We need an anchor for the left wrist screw of a small gripper. It stands upright beside the gripper's servo, held by two flat plates, each 3 mm thick, which clamp the servo's 2.5 mm ears between them.

Take the wrist axis as datum; it runs crosswise, halfway between the plates. Both plates have an opening 13.7 mm long, centred on the axis, which leaves 3.2 mm beside the servo for this piece. The clamping screws, M3, stand 15.2 mm to the front and rear.

The M3 wrist screw comes from outside through the forearm, which turns on it, and then between the plates, where a groove 0.3 mm deep in each widens the gap to 3.1 mm for it. The screw has to stay fixed in this piece. It brings up to 2.3 N. The piece mustn't lift out, drop out or take clamping force from the servo.

500 per year, for indoor use, from a laser-cutting shop that can't tap.

The two plates can hold this piece without a fastener if part of it is too long for their openings. So it has ears 22.6 mm long in the gap between the plates, and 13.5 mm tabs that stand 3 mm up and down into the openings. The ears stop 2.4 mm short of the clamping screws.

The ears are 2.3 mm high in a 2.5 mm gap. At full height they could take the clamping force and leave the servo loose.

Laser-cut 3 mm acrylic fits the 3.2 mm beside the servo. The wrist screw forms its thread in a 2.6 mm hole. That hole is higher than the gap itself, but the tabs leave 2.95 mm of sheet above and below it. The tabs' ends have 0.4 mm chamfers, to find the openings.

The model, in FreeCAD:

```python
"""Short lug, drawn lying flat: the wrist axis is the z axis, x points to the rear, y up, and z = 0 is the face toward the servo."""

import FreeCAD as App
import Part
from FreeCAD import Vector

STOCK = 3  # cast acrylic sheet, bought 2.8 to 3.2 thick
T = STOCK  # set to the batch's measured thickness before cutting: slots, layers and feeds follow it
FIT = 0.2  # play of the ears in the gap between the plates
PILOT = 2.6  # hole in which an M3 screw forms its thread, which has no play and grips the screw
LEAD_IN = 0.4  # chamfer on the end of a tab
EAR_T = 2.5
LUG_TAB = 13.5
LUG_EARS = 22.6

# The middle with a tab one sheet long above and below it
x = LUG_TAB / 2
y = EAR_T / 2 + T
outline = Part.makePolygon([
    Vector(-x + LEAD_IN, -y, 0),
    Vector(x - LEAD_IN, -y, 0),
    Vector(x, -y + LEAD_IN, 0),
    Vector(x, y - LEAD_IN, 0),
    Vector(x - LEAD_IN, y, 0),
    Vector(-x + LEAD_IN, y, 0),
    Vector(-x, y - LEAD_IN, 0),
    Vector(-x, -y + LEAD_IN, 0),
    Vector(-x + LEAD_IN, -y, 0),
])
tabs = Part.Face(outline).extrude(Vector(0, 0, T))

# caught between the two plates, which clamp only the servo
ear_t = EAR_T - FIT
ears = Part.makeBox(LUG_EARS, ear_t, T, Vector(-LUG_EARS / 2, -ear_t / 2, 0))

hole = Part.makeCylinder(PILOT / 2, T + 2, Vector(0, 0, -1))

result = tabs.fuse(ears).removeSplitter().cut(hole)
Part.show(result)
```
